- Fills the space between a round tail boom and the flat root of a tail panel, and helps to locate the panel. Two per aircraft, eight a year; the panels stand left and right.
- Datum: the boom's axis for x (outward along the panel), the panel's trailing edge for y (forward).
- Boom: 90 mm outside diameter; the piece is bonded to it. Its wall is drilled 25, 18.5 and 8 mm for the tube, the plug and the pin below, which all reach into it.
- Panel root: a symmetric aerofoil at x 52, chord 378 mm, about 53 mm thick.
- A 25 mm spar tube passes through at y 245 and carries the bending.
- An 8 mm steel pin at y 325 stops the panel from turning on that tube: about 10 N m, so 125 N at the pin.
- A 17.8 mm electrical plug sits at y 170, bonded into the piece.
- Outdoors, at up to 70 knots.

One face is a cylinder, the other a flat aerofoil, and three holes must line up across them. Printing in PA12 gives all of that in one solid piece without tooling.

The section grows toward the boom, to about 1.2 times the panel's thickness, so the fairing meets the round tube less sharply: at the thickest point the surface turns by about 33°, where a straight one would turn by 54°. Toward the thin trailing edge the corner stays nearly square. The boom's shape is cut out at 45.06 mm radius, which leaves 0.06 mm for glue. On the chord plane about 7 mm of nylon remains between boom and panel. The outer face stops at x 51.8, 0.2 mm short of the panel, so as drawn it doesn't hold the panel off.

The pin's hole is 8.1 mm, for a bonded pin. The spar tube's is 25.3 mm, deliberately loose, because the boom has to take the bending and the nylon shouldn't. The plug's hole is 18 mm, which leaves 0.1 mm a side for its glue. A print can be some 0.3 mm out, more than the pin and the plug allow, so open both holes to size, in line with the boom's, before these are bonded in. It is also more than the gaps at the boom and at the panel, so first sand the hollow until it beds on the boom, and the outer face until it stays clear of the panel at x 52. As the aerofoil is symmetric, turning the piece over makes it fit the other side.

The part in FreeCAD (millimetres):

```python
"""Tail root. Fills between the round boom and the panel's flat root.

Here y runs aft from the trailing edge, so the brief's forward distances are negative.
"""

import FreeCAD as App
import Part
from FreeCAD import Vector

BOND = 0.06  # glue line between the boom and this piece
SEAM = 0.09  # half the height of the small flat at the aerofoil's nose
EDGE = 1.2
ROOT_PLUG_SEAT = 18
BOOM_TUBE_D = 90
TAIL_ROOT = 52
TAIL_ROOT_CHORD = 378
TAIL_FLANK = ((0, 0), (0, 0.035), (0.1, 0.072), (0.26, 0.074), (0.4, 0.06))  # a Bezier nose, in chords, that runs into a flat
SPIGOT_D = 25
SPIGOT_Y = -245
TAIL_PIN_Y = -325
TAIL_PLUG_Y = -170


def flank_curve(x, nose, chord, by, side, backward=False):
    poles = [
        Vector(x, nose + u * chord, side * (z * by * chord + rise))
        for (u, z), rise in zip(TAIL_FLANK, (SEAM, 0, EDGE, EDGE, EDGE))
    ]
    if backward:
        poles.reverse()
    curve = Part.BezierCurve()
    curve.setPoles(poles)
    return curve.toShape(), poles[0], poles[-1]


def aerofoil(x, nose, chord, by):
    """A closed section across x."""
    end = nose + chord
    upper, upper_nose, upper_end = flank_curve(x, nose, chord, by, 1)
    lower, lower_end, lower_nose = flank_curve(x, nose, chord, by, -1, True)
    top = Vector(x, end, EDGE)
    bottom = Vector(x, end, -EDGE)
    return Part.Wire([
        upper,
        Part.makeLine(upper_end, top),
        Part.makeLine(top, bottom),
        Part.makeLine(bottom, lower_end),
        lower,
        Part.makeLine(lower_nose, upper_nose),
    ])


nose, chord = -TAIL_ROOT_CHORD, TAIL_ROOT_CHORD
root = Part.makeLoft(
    [aerofoil(x, nose, chord, by) for x, by in ((25, 1.25), (TAIL_ROOT - 0.2, 1))],
    True,
    True,
)

# The half turn lays the boom along y, with its seam on the side away from the root
boom = Part.makeCylinder(BOOM_TUBE_D / 2 + BOND, 3 * chord, Vector(0, 0, -1.5 * chord))
boom = boom.rotated(Vector(0, 0, 0), Vector(0, 1, 1), 180)
root = root.cut(boom)

for y, d in ((SPIGOT_Y, SPIGOT_D + 0.3), (TAIL_PLUG_Y, ROOT_PLUG_SEAT), (TAIL_PIN_Y, 8.1)):
    root = root.cut(Part.makeCylinder(d / 2, 30, Vector(TAIL_ROOT, y, 0), Vector(-1, 0, 0)))

result = root
Part.show(result)
```
